- Hollow input shaft of a robot-joint reducer. Cables pass through it, so 43 mm must stay clear.
- Datum: its front end.
- Front ball bearing, 50 mm bore, 0 to 7 mm. It is already in the reducer when this shaft slides in.
- Two gears of 39 teeth, module 1, 20 degrees, 48 mm either side of the axis, 10.5 to 16.5 mm.
- A separate 100 mm input wheel with a 53 mm bore, 17 to 27 mm, driven by a 4 × 4 × 8 mm key.
- Rear ball bearing, 50 mm bore, 28.5 to 35.5 mm, pressed on first and held by the host.
- Room ends at 39.5 mm.
- 549 rpm; 9.6 N m from the motor, 36 N m momentary.
- 5,000 a year, in grease.

The 48 mm centre distance sets 57 teeth. Their root diameter is 54.5 mm, which leaves 5.75 mm of wall over the cable passage, so the teeth can be cut straight into the shaft. Tube of 16MnCr5 saves boring out the middle.

It is turned, its keyseat milled, and the teeth hobbed on the bore. After carburising, three seats are ground in one holding so that both bearings and the wheel share an axis.

The seats differ on purpose. The front one is 49.99 mm, to slide into its bearing as the teeth find their mesh. The rear is 50.01 mm for a press fit, and the wheel's is 53.03 mm for a shrink fit.

The teeth are 7 mm wide, 0.5 mm past their mates at each side. The keyseat leaves 2.5 mm of wall.

The part in CadQuery (millimetres):

```python
"""Centre gear. z runs from front to rear, and the front end, the brief's datum, lies at z = 56.5."""

from math import acos, cos, hypot, pi, radians, sin, tan
import cadquery as cq

EDGE = 0.5  # lead-in on seats, bores and hole mouths
SMALL_EDGE = 0.3
UNDERCUT_W, UNDERCUT_R, UNDERCUT_DEPTH = 1.1, 0.5, 0.2  # at ground shoulders
CENTRE_BORE = 50
CENTRE_W = 7
HOST_SEAT = CENTRE_BORE + 0.01
CENTRE_SEAT = CENTRE_BORE - 0.01  # g5: the centre gear slides into the front ball bearing as its teeth find the mesh
FLANGE_REAR, PASSAGE = 63.5, 43
MODULE = 1
SUN_TEETH = 57
PRESSURE_ANGLE, BACKLASH = 20, 0.045  # off each wheel's teeth as hobbed; hardening takes part of it back
SPUR_Z = FLANGE_REAR + 3.5
SPUR_W = 6
CENTRE_FRONT, CENTRE_HUB_D = FLANGE_REAR - CENTRE_W, 53
SUN_Z, SUN_W = SPUR_Z - 0.5, SPUR_W + 1
SUN_END = SUN_Z + SUN_W
WHEEL_W = 6
WHEEL_HUB_W = 4
WHEEL_L, WHEEL_SEAT = WHEEL_HUB_W + WHEEL_W, CENTRE_HUB_D + 0.03  # shrunk on
KEY_W = 4
KEY_L = 8
KEY_SEAT_DEPTH = 2.5
KEY_FLOOR, KEY_Z = CENTRE_HUB_D / 2 - KEY_SEAT_DEPTH, SUN_END + 5.5
HOST_SEAT_Z = SUN_END + WHEEL_L + 1.5
CENTRE_REAR = HOST_SEAT_Z + CENTRE_W


def polar(radius, angle):
    return radius * cos(radians(angle)), radius * sin(radians(angle))


def chamfered(corners):
    """Points (r, z) of a half section whose corners are (diameter, z) or (diameter, z, chamfer)."""
    points = []
    for k, (d, z, *edge) in enumerate(corners):
        if not edge:
            points.append((d / 2, z))
            continue
        for other in (corners[k - 1], corners[(k + 1) % len(corners)]):
            dr, dz = (other[0] - d) / 2, other[1] - z
            points.append((d / 2 + edge[0] * dr / hypot(dr, dz), z + edge[0] * dz / hypot(dr, dz)))
    return points


def turned(corners):
    return cq.Workplane("XZ").polyline(chamfered(corners)).close().revolve(360, (0, 0, 0), (0, 1, 0))


def round_groove(floor_d, z, width, radius=UNDERCUT_R):
    section = cq.Sketch().push([(floor_d / 2 + 2, z)]).rect(4, width).reset().vertices().fillet(radius).reset()
    return cq.Workplane("XZ").placeSketch(section).revolve(360, (0, 0, 0), (0, 1, 0))


def undercut(seat_d, shoulder_z, side, depth=UNDERCUT_DEPTH):
    """Floor, middle and width of the groove at a shoulder; side is where the seat lies."""
    return seat_d - 2 * depth, shoulder_z + side * UNDERCUT_W / 2, UNDERCUT_W


def tip_diameter(module, teeth):
    return module * (teeth + 2)


def involute_teeth(plane, module, teeth, tip_d, shift=0, backlash=BACKLASH):
    """Draw on plane the outline of a wheel with round roots and a tooth on +x."""
    alpha, pitch_r = radians(PRESSURE_ANGLE), module * teeth / 2
    root_r = pitch_r + (shift - 1.25) * module
    foot_r = max(root_r + module / 4, pitch_r * cos(alpha))

    def half_tooth(r):
        lean = acos(pitch_r * cos(alpha) / r)
        thickness = module * (pi / 2 + 2 * shift * tan(alpha)) - backlash
        return (thickness / 2 / pitch_r + tan(alpha) - alpha - tan(lean) + lean) * 180 / pi

    tip_r, step = tip_d / 2, 360 / teeth
    middle_r = (foot_r + tip_r) / 2
    foot, middle, tip = (half_tooth(r) for r in (foot_r, middle_r, tip_r))
    outline = plane.moveTo(*polar(foot_r, -foot))
    for k in range(teeth):
        turn = k * step
        outline = (
            outline
            .threePointArc(polar(middle_r, turn - middle), polar(tip_r, turn - tip))
            .threePointArc(polar(tip_r, turn), polar(tip_r, turn + tip))
            .threePointArc(polar(middle_r, turn + middle), polar(foot_r, turn + foot))
            .threePointArc(polar(root_r, turn + step / 2), polar(foot_r, turn + step - foot))
        )
    return outline.close()


def tooth_gaps(module, teeth, z, width):
    blank = cq.Workplane("XY", origin=(0, 0, z)).circle(tip_diameter(module, teeth))
    return involute_teeth(blank, module, teeth, tip_diameter(module, teeth) + module / 4).extrude(width)


sun_d = tip_diameter(MODULE, SUN_TEETH)
gear = turned([
    (PASSAGE, CENTRE_FRONT, EDGE), (CENTRE_SEAT, CENTRE_FRONT, EDGE), (CENTRE_SEAT, FLANGE_REAR), (CENTRE_HUB_D, FLANGE_REAR),
    (CENTRE_HUB_D, SUN_Z), (sun_d, SUN_Z, EDGE), (sun_d, SUN_END), (WHEEL_SEAT, SUN_END), (WHEEL_SEAT, HOST_SEAT_Z, SMALL_EDGE),
    (HOST_SEAT, HOST_SEAT_Z), (HOST_SEAT, CENTRE_REAR, EDGE), (PASSAGE, CENTRE_REAR, EDGE),
])
for groove in (undercut(CENTRE_SEAT, FLANGE_REAR, -1), undercut(WHEEL_SEAT, SUN_END, 1), undercut(HOST_SEAT, HOST_SEAT_Z, 1)):
    gear = gear.cut(round_groove(*groove))
gear = gear.cut(tooth_gaps(MODULE, SUN_TEETH, SUN_Z, SUN_W))
key = cq.Workplane("YZ", origin=(KEY_FLOOR, 0, KEY_Z)).slot2D(KEY_L, KEY_W, 90).extrude(KEY_W)

result = gear.cut(key)
```
